- Spacer between a formed plastic liner, against which luggage leans, and an aluminium upright, 30 mm wide.
- Datum: the upright's rear face, and the floor.
- The liner's back stands 14 mm from that face at z=625, 14.7 at z=640, 18.3 at z=695 and 20.3 at z=710: straight at first, then curving away.
- The upright has 4.5 mm holes on its centre line at z=640 and z=695; M4 screws come through them from the front.
- An open slot, 8.2 mm wide, runs down the middle of the upright's rear face, and the holes lie in it.
- No screw may show in the liner, and nobody can reach behind it once it is in place.
- Load: 200 N pulling the liner off the upright.
- 40 a year.

Since nobody can reach behind the liner, the threads must already be in the spacer. It is bonded to the liner, and two M4 nuts lie glued in hexagonal pockets that open toward the liner. Once the rib is bonded on they cannot fall out.

Printing in nylon follows the curved back exactly, with 0.1 for adhesive, and makes the pockets in the same step. The rib is as wide as the upright, 30, and runs 15 beyond each screw, 85 in all.

Each nut pulls on a 3.5 mm web. At 100 N a screw, the shear round a 7 mm nut is 100 / (π × 7 × 3.5) = 1.3 MPa, which nylon carries easily. Tightening loads the web more, since it lies over the upright's open slot with nothing under the nut. At 0.5 N·m beyond the lock nut's own drag, a screw pulls with about 0.5 / (0.2 × 0.004) = 625 N, and the shear is 625 / (π × 7 × 3.5) = 8.1 MPa, which nylon still carries. At the 3 N·m usual for M4 in metal it would be 49 MPa, and the nut would break through into the slot. So the screws are tightened to 0.5 N·m beyond that drag, and no more. The pockets are 7.3 across flats, so a nut drops in but cannot turn.

CAD program (FreeCAD, mm):

```python
"""Liner rib. Between the liner's back and an upright; two nuts lie in pockets behind its web.

The upright's rear face lies at y=280, with the liner toward -y; z is the height above the floor.
"""

import math
import FreeCAD as App
import Part
from FreeCAD import Vector

CLEAR = {3: 3.4, 4: 4.5, 5: 5.5, 6: 6.6}  # clearance holes
WALL = 4
BOND = 0.1  # adhesive line behind a cover
HOLLOW = [(272, 400, 0), (256, 760, 500), (150, 985, 90), (-200, 1005, 0), (-200, 400, 0)]
PROFILE = 30
TOWER_Y = 295
LINER_SCREW_Z = (640, 695)
LINER_WEB = 3.5


def rounded(before, corner, after, radius, gap=0.0):
    """Start, middle and end of the arc that rounds a corner, moved outward by gap."""
    back, on = (before - corner).normalize(), (after - corner).normalize()
    half = back.getAngle(on) / 2
    inward = (back + on).normalize()
    centre = corner + inward * (radius / math.sin(half))
    reach = radius / math.tan(half)
    points = (corner + back * reach, centre - inward * radius, corner + on * reach)
    return [centre + (p - centre) * ((radius + gap) / radius) for p in points]


NUTS = {3: (5.5, 2.4, 1.6), 4: (7, 3.2, 1.8), 5: (8, 4.7, 1.5), 6: (10, 5.2, 1.8)}  # across flats, height, nylon ring

front, (low, high) = TOWER_Y - PROFILE / 2, LINER_SCREW_Z
part = Part.makeBox(PROFILE, 40, high - low + 30, Vector(-PROFILE / 2, front - 40, low - 15))

# The liner's back: a straight wall that runs into the large bend
foot, bend, top = [Vector(-PROFILE / 2, y, z) for y, z, _ in HOLLOW[:3]]
start, middle, end = rounded(foot, bend, top, HOLLOW[1][2], WALL + BOND)
bottom = start + (foot - bend)
inside = HOLLOW[-1][0]
sides = Part.makePolygon([
    end,
    Vector(-PROFILE / 2, inside, end.z),
    Vector(-PROFILE / 2, inside, bottom.z),
    bottom,
    start,
])
liner = Part.Face(Part.Wire([Part.Arc(start, middle, end).toShape()] + sides.Edges))
part = part.cut(liner.extrude(Vector(PROFILE, 0, 0)))

corner_radius = (NUTS[4][0] / 2 + 0.15) / math.cos(math.radians(30))
for z in LINER_SCREW_Z:
    part = part.cut(Part.makeCylinder(CLEAR[4] / 2, LINER_WEB, Vector(0, front, z), Vector(0, -1, 0)))
    corners = [
        Vector(
            corner_radius * math.cos(math.radians(60 * k)),
            front - LINER_WEB,
            z + corner_radius * math.sin(math.radians(60 * k)),
        )
        for k in range(6)
    ]
    pocket = Part.Face(Part.makePolygon(corners + corners[:1]))
    part = part.cut(pocket.extrude(Vector(0, -40, 0)))

result = part
Part.show(result)
```
